Between two ladder rails that other rungs already hold together, this second rung is a step and a spacer. Taking x from the ladder's centre line, the left rail occupies -234 to -158 mm and the right one 244 to 313. Both are pierced by a mortise 24 mm thick and 45 mm high with 6 mm corners and a 3 mm lead-in on the inner face. A climber of 1,000 N may stand anywhere on it, and it must not turn underfoot. The ladder is an indoor display piece that should look hewn by hand, with no fastening in sight. The shop makes 12 a year on a router, working from the front and back faces.

Because the rails cannot spread, this rung needs no fastening of its own: its two shoulders trap it. The rectangular tenons, 0.2 mm under the mortises, stop it turning. They show only 8 mm outside the left rail and 19 mm outside the right.

The span is 402 mm, so a climber in the middle gives 1,000 × 0.402 / 4 = 100 Nm. The oak waist, 38 mm thick and about 40 high, carries that at under 19 MPa against 30.

Toward the rails the body flares to resist racking, and the shoulder corners are pared at 45 degrees to leave 58 mm. A 3 mm fillet at each tenon root avoids a sharp notch and sits in the mortise's lead-in. The shape has no undercut from front or back, so a ball cutter reaches all of it.

The part in CadQuery (millimetres):

```python
"""Rung b."""

import cadquery as cq

SHORT = (-234, -158)  # left and right face of the short rail at this rung
LONG = (244, 313)
STOUT = (24, 45)  # thickness and height of the rails' mortises for this rung
TENON_R = 6  # tenon edges suit the routed mortise's corners
ROOT_R = 3  # fillet at a tenon's root, and the mortise's lead-in that clears it
PLAY = 0.2  # a tenon is this much under its mortise, and is knocked home
THICK = 38  # of the body, which is round at its waist
LAND = 2  # flat left between the rounds
BODY = {SHORT[1]: (-43, 33), -122: (-46, 33), -70: (-30, 22), 0: (-20, 20), 100: (-16, 24), 175: (-25, 29), 222: (-36, 41), LONG[0]: (-37, 42)}
PROUD = (8, 19)  # tenons beyond the left and right rail
NECK, PARE = 58, 20  # height left of a shoulder, and how far back its 45 degree cuts run
TRIM = 2  # a tenon is this much longer until its end is shaped
TIP_R = 6  # a rung's end keeps the cutter's radius
BLUNT = [(-8, -26), (0, -13), (0, 13), (-8, 26)]  # a tenon's end, from its tip

# Each tenon as (x of its shoulder, way it points, length)
tenons = [
    (LONG[0], 1, LONG[1] - LONG[0] + PROUD[1] + TRIM),
    (SHORT[1], -1, SHORT[1] - SHORT[0] + PROUD[0] + TRIM),
]
width, height = [size - PLAY for size in STOUT]

# The rung's body, from shoulder to shoulder
under, top = ([(x, row[side]) for x, row in BODY.items()] for side in (0, 1))
part = (
    cq.Workplane("XZ")
    .spline(under)
    .lineTo(*top[-1])
    .spline(top[-2::-1], includeCurrent=True)
    .close()
    .extrude(THICK / 2, both=True)
    .faces("<Y or >Y")
    .edges("%BSPLINE")
    .fillet((THICK - LAND) / 2)
)

for x, way, reach in tenons:
    tenon = (
        cq.Workplane("YZ", origin=(x, 0, 0))
        .rect(width, height)
        .extrude(way * reach)
        .edges("|X")
        .fillet(TENON_R - PLAY / 2)
    )
    root = cq.selectors.BoxSelector(
        (x - 1, -width / 2 - 1, -height / 2 - 1), (x + 1, width / 2 + 1, height / 2 + 1)
    )
    part = part.union(tenon).edges(root).fillet(ROOT_R)

for x, way, reach in tenons:
    # The corners that are cut off the rung's shoulders
    for up in (-1, 1):
        corner = (
            cq.Workplane("XZ")
            .polyline([
                (x + way, up * (NECK / 2 - 1)),
                (x + way, up * (NECK / 2 + PARE)),
                (x - way * PARE, up * (NECK / 2 + PARE)),
            ])
            .close()
            .extrude(THICK, both=True)
        )
        part = part.cut(corner)

    # What is cut off the tenon's end
    tip = x + way * (reach - TRIM)
    outline = [(tip + way * along, up) for along, up in BLUNT]
    outline += [(tip + way * 2 * TRIM, BLUNT[-1][1]), (tip + way * 2 * TRIM, BLUNT[0][1])]
    part = part.cut(cq.Workplane("XZ").polyline(outline).close().extrude(THICK, both=True))

result = part.faces("<X or >X").edges("|Y").fillet(TIP_R)
```
